Six hoses run along the left side of a lifter's boom and are gripped between two clamp blocks. This part carries the blocks.

Distances are from the boom's mid-plane:
- a steel cheek plate on the boom, its outer face at 62 mm, is what the part can be fixed to;
- the blocks are 140 mm long, 20 mm wide and 24 mm thick together, centred at 139 mm;
- two M6 × 30 screws go through them at 78 and 200 mm, and must be tightened from the hose side alone;
- the steering tiller sweeps past, so nothing may reach beyond 225 mm.

The hoses can tug at the middle of the blocks with 200 N, square to the blocks' seat. Outdoor use. Each machine has two places, one lying and one upright: 200 pieces a year.

The simplest carrier is a flat tongue welded to the cheek by its end. Mine is S355, 149 × 24 × 6 mm, laser-cut. It reaches from 62 to 211 mm, 2 mm past the blocks, and is 2 mm wider than they are on each edge.

Since the screws are worked from the hose side, the threads are in the tongue. A 30 mm screw through 24 mm of blocks leaves 6 mm, so the plate is 6 mm thick and the thread uses all of it.

The 200 N tug stresses the tongue most at the inner thread, 61 mm from the load: 12.2 Nm on the 18 mm of width left there gives 113 MPa. The outer corners are rounded by 5 mm. Being symmetrical, one piece serves both places.

CAD program (CadQuery, mm):

```python
"""Clamp bracket."""

import cadquery as cq

OUTER_TUBE = (100, 180, 5, 10)
CHEEK_T = 12
BOOM_MANIFOLD = (528, 132, 112)
CLAMP_SIZE = (140, 20, 12)
BRACKET_T = 6

CLAMP_SCREWS, CLAMP_OUT = [(-61, 0), (61, 0)], 7

clamp_x = BOOM_MANIFOLD[1] + CLAMP_OUT
start = OUTER_TUBE[0] / 2 + CHEEK_T
end = clamp_x + CLAMP_SIZE[0] / 2 + 2

result = (
    cq.Workplane("XY", origin=(start, 0, 0))
    .box(end - start, 24, BRACKET_T, centered=(False, True, False))
    .edges("|Z and >X")
    .fillet(5)
    .faces(">Z")
    .workplane(origin=(clamp_x, 0, 0))
    .pushPoints(CLAMP_SCREWS)
    .hole(6)
)
```
